- Main shaft of a spring mechanism: two cranks stretch springs, and a cam closes the breaker.
- Datum: middle between the side plates, right positive; angles from the crank throw, anticlockwise seen from the right.
- Bearings: left, needles for a 20 mm shaft, centred at −31.5. Right, a one-way bearing, bore 25, from 25.1 to 40.1, with a 0.3 shim each side and an 8 × 5 × 14 key.
- Cam: bore 20, −24.8 to 0.25, keyway 6 wide at 0°.
- Other hubs have 20 mm bores, cross-drilled: cranks 6 mm at −84 and 79, 110°; switch cam 3 mm at −71, 65.7°; stop arm 6 mm at 10, 81.5°; pawl carrier 6 mm at 44.9, 97.7°.
- A free hub runs from 49.6 to 72.8.
- Crank outer faces: −90 and 85.
- Springs: 1,207 N each, at −114 and 109. Catching torque: 82 N m.
- 1,500 a year, 20,000 closings.

Nearly every neighbour has a 20 mm bore, so the shaft is one 19.98 mm diameter, 175 long, and hubs slide on from both ends. Only the bearings need more: the needles a seat 0.01 mm larger, and the one-way bearing a 25.01 mm collar from 24.8 to 40.4, which covers the ring and both shims.

Bending governs. The left spring pulls 82.5 mm outside its bearing: 1,207 × 82.5 = 100 N m, or 127 MPa on the plain shaft. At the cam's keyway, 3.5 deep, it comes to about 155 MPa. The stop arm's 6 mm hole bears more: 60° before full stretch each spring still pulls 990 N, within 30° of the hole's line, and the 78 N m there make about 175 MPa. The steel's core yields at some 600 MPa, so both hold. Torsion is milder, since each crank brings only half of the 82 N m.

The needles roll directly on the shaft. I therefore use 16MnCr5, case-hardened 0.8 mm deep and ground. Under the needles, from −38 to −25, it is ground to 20 h6, 19.987 to 20 mm, and drawn at 19.99: the 19.98 of the rest would be 0.007 too thin. The cam and the stop arm still pass over this seat with their 20 mm bores. The bearing's keyway is 3.1 deep, and its rounded ends run out past the collar, so the square-ended key gets its full 14 mm. Five cross holes take the neighbours' pins. The shaft is turned half by half, then milled and drilled before hardening. To be ground true afterwards, on both sides of the collar, it has a 60° centre hole in each end: plain ends would leave nothing to hold it by. At 3 mm across the mouth, each cone ends 0.4 short of a crank's pin hole.

The part in FreeCAD (millimetres):

```python
"""Camshaft."""

import math
import FreeCAD as App
import Part
from FreeCAD import Vector

ORIGIN = (0, 0)


def polar(centre, radius, angle):
    return (centre[0] + radius * math.cos(math.radians(angle)), centre[1] + radius * math.sin(math.radians(angle)))


def heading(start, end):
    return math.degrees(math.atan2(end[1] - start[1], end[0] - start[0]))


def acos(ratio):
    return math.degrees(math.acos(ratio))


def meet(a, reach_a, b, reach_b, side):
    """The knee of two links on a and b, left (1) or right (-1) of the line from a to b."""
    span = math.dist(a, b)
    return polar(a, reach_a, heading(a, b) + side * acos((reach_a**2 + span**2 - reach_b**2) / (2 * reach_a * span)))


SLIP = 0.02
END_PLAY = 0.2
SEAT = 0.01
RACE = 0.01  # the seat under the needles is ground to h6
CENTRE_HOLE = 3
SMALL_PIN = 3
LARGE_PIN = 6
CAM = (80, 192)
ANCHOR = (144, 36)
CLOSE = (31, 143)
ROCKER = (92, 155)
CAMSHAFT, CAMSHAFT_END = 20, 90
HOUSING_X = (25, 38)
BACKSTOP_BORE = 25
BACKSTOP_WIDE = 15
BACKSTOP_SHIM = 0.3
BACKSTOP_KEY = (8, 5, 14)
BACKSTOP_KEY_DEEP = 3.1
COLLAR_D = BACKSTOP_BORE + SEAT
COLLAR_X = (HOUSING_X[0] - END_PLAY, HOUSING_X[0] - END_PLAY + BACKSTOP_WIDE + 2 * BACKSTOP_SHIM)
CRANK_WIDE = 12
CRANK_X = CAMSHAFT_END - CRANK_WIDE / 2
CRANK_DOWEL_AT = 110
SET_IN = {-1: 0, 1: 5}  # the right crank and spring sit closer to the frame
OVER_CENTRE = 10
DISCHARGED = heading(CAM, ANCHOR) + 360
CHARGED = DISCHARGED - 180 + OVER_CENTRE
CARRIER_X = (COLLAR_X[1], COLLAR_X[1] + 9)
CARRIER_PIN_AT = 90
PAWL_HUMP = 30
LIFTER_AT = -20
CARRIER_AT = LIFTER_AT - CHARGED - PAWL_HUMP
STOP_R = 25
STOP_AT = heading(CAM, CLOSE) + acos(STOP_R / math.dist(CAM, CLOSE)) - CHARGED  # the roller pulls in line with the closing shaft
STOP_PIN_X = 10
KEY = 6
KEY_L = 25
KEY_DEEP = 3.5
LINK_X = -6
CAM_WIDE = 12.5
CAM_X = (END_PLAY - HOUSING_X[0], LINK_X + CAM_WIDE / 2)
DRUM_R = 16
DRUM_FLAT = 14
DRUM_PIN_X = -71
ROCKER_ROLLER = 20
ROCKER_WHEEL = polar(CAM, DRUM_R + ROCKER_ROLLER / 2, -50)
ROCKER_DROPPED = meet(ROCKER, math.dist(ROCKER, ROCKER_WHEEL), CAM, DRUM_FLAT + ROCKER_ROLLER / 2, -1)
DRUM_LAG = 13
DRUM_AT, DRUM_PIN_AT = heading(CAM, ROCKER_DROPPED) - CHARGED - DRUM_LAG, 75
CAMSHAFT_PINS = [(LARGE_PIN, -CRANK_X, CRANK_DOWEL_AT), (LARGE_PIN, CRANK_X - SET_IN[1], CRANK_DOWEL_AT), (SMALL_PIN, DRUM_PIN_X, DRUM_AT + DRUM_PIN_AT),
                 (LARGE_PIN, STOP_PIN_X, STOP_AT + 90), (LARGE_PIN, sum(CARRIER_X) / 2, CARRIER_AT + CARRIER_PIN_AT)]


def cross_hole(d, z, angle=0):
    """A pin hole right through the z axis, along this angle."""
    along = Vector(*polar(ORIGIN, 1, angle), 0)
    return Part.makeCylinder(d / 2, 2 * CAMSHAFT, Vector(0, 0, z) - along * CAMSHAFT, along)


def centre_hole(face, way):
    """A centre hole of 60 degrees in an end face, to hold the shaft for grinding."""
    r = CENTRE_HOLE / 2
    return Part.makeCone(r, 0, r * math.sqrt(3), Vector(0, 0, face), Vector(0, 0, way))


def turn(start, end, d, edge):
    """A round body from start to end, with its ends chamfered."""
    r = d / 2
    corners = [(0, start), (r - edge, start), (r, start + edge), (r, end - edge), (r - edge, end), (0, end), (0, start)]
    profile = Part.Face(Part.makePolygon([Vector(x, 0, z) for x, z in corners]))
    return profile.revolve(Vector(0, 0, 0), Vector(0, 0, 1), 360)


def keyway(wide, length, z, floor):
    """A round-ended slot along z, centred at z, from floor outwards along x."""
    y, straight = wide / 2, (length - wide) / 2
    a, b = Vector(floor, -y, z - straight), Vector(floor, -y, z + straight)
    c, d = Vector(floor, y, z + straight), Vector(floor, y, z - straight)
    wire = Part.Wire([
        Part.LineSegment(a, b).toShape(),
        Part.Arc(b, Vector(floor, 0, z + length / 2), c).toShape(),
        Part.LineSegment(c, d).toShape(),
        Part.Arc(d, Vector(floor, 0, z - length / 2), a).toShape(),
    ])
    return Part.Face(wire).extrude(Vector(CAMSHAFT - floor, 0, 0))


wide, _, length = BACKSTOP_KEY
shaft = turn(-CAMSHAFT_END, CAMSHAFT_END - SET_IN[1], CAMSHAFT - SLIP, 0.8)
shaft = shaft.fuse(turn(*COLLAR_X, COLLAR_D, 0.1)).removeSplitter()
needle_seat = Part.makeCylinder((CAMSHAFT - RACE) / 2, HOUSING_X[1] - HOUSING_X[0], Vector(0, 0, -HOUSING_X[1]))
shaft = shaft.fuse(needle_seat).removeSplitter()
shaft = shaft.cut(keyway(KEY, KEY_L, sum(CAM_X) / 2, CAMSHAFT / 2 - KEY_DEEP))
shaft = shaft.cut(keyway(wide, length + wide, sum(COLLAR_X) / 2, BACKSTOP_BORE / 2 - BACKSTOP_KEY_DEEP))
for d, x, angle in CAMSHAFT_PINS:
    shaft = shaft.cut(cross_hole(d, x, angle))
for face, way in ((-CAMSHAFT_END, 1), (CAMSHAFT_END - SET_IN[1], -1)):
    shaft = shaft.cut(centre_hole(face, way))

result = shaft
Part.show(result)
```
